Under the elbow of a welding robot is a service window. Behind it sits a plug-in junction block, where the 220 V leads of four motors meet. The cover closes the window and carries the block. All sizes are from the window's centre.
- Window: 74 × 50 mm, in a flat machined face.
- Four M4 threads in that face at (±44, ±16).
- Junction block: 52 × 42 mm, 22 high, 70 g without leads. It has two M3 threads at (±14, 0) and lies against the cover's inner side.
- An electrician must be able to take cover and block out together, from below, and unplug leads in the open.
- Keep out dust and spatter; no washing down.
- The arm swings fast, but the block is light.
- Build rate 400 a year.

The window is flat and the load is a small block, so a flat piece of 2 mm DC01 is enough. It is laser-cut complete with its holes. No bends or threads are needed, because the housing and the block both have threads of their own.

The outline is 102 × 68 mm with cut corners. It overlaps the window by 14 mm at the ends, where the M4 screws sit, and by 9 mm along the sides. The screw holes are 4.5 mm wide, and nearly 5 mm of flat metal remains between each hole and the window's edge to keep dust out.

Two 3.4 mm holes at (±14, 0) take the block's screws from outside. As the block is smaller than the window, the four M4 screws at the ends release cover and block as one unit.

Black powder coat protects the sheet against rust and spatter. It also insulates, so without an earth point a loose 220 V wire could make the cover live. A fifth 4.5 mm hole therefore sits at (31.5, 0), in the 11 mm strip between block and window edge, with the coat kept off a 10 mm circle round it on the inner side. An M4 screw and nut there hold the toothed ring terminal of a 2.5 mm² earth lead from the block's earth pole, so that the lead comes out with cover and block.

The part in CadQuery (millimetres):

```python
"""Bottom cover."""

import cadquery as cq

METRIC = {3: 3.4, 4: 4.5}  # clearance holes

SHEET_T = 2
BOTTOM_SCREWS = [(-44, -16), (-44, 16), (44, -16), (44, 16)]
JUNCTION_SCREWS = [(-14, 0), (14, 0)]
COVER_EARTH_SCREW = [(31.5, 0)]  # takes a nut; no coat within 10 mm diameter on the inner side

result = (
    cq.Workplane("XY")
    .box(2 * 51, 2 * 34, SHEET_T, centered=(True, True, False))
    .edges("|Z")
    .chamfer(12)
    .edges("|Z")
    .fillet(3)
    .faces(">Z")
    .workplane(origin=(0, 0, 0))
    .pushPoints(BOTTOM_SCREWS + COVER_EARTH_SCREW)
    .hole(METRIC[4])
    .faces(">Z")
    .workplane(origin=(0, 0, 0))
    .pushPoints(JUNCTION_SCREWS)
    .hole(METRIC[3])
)
```
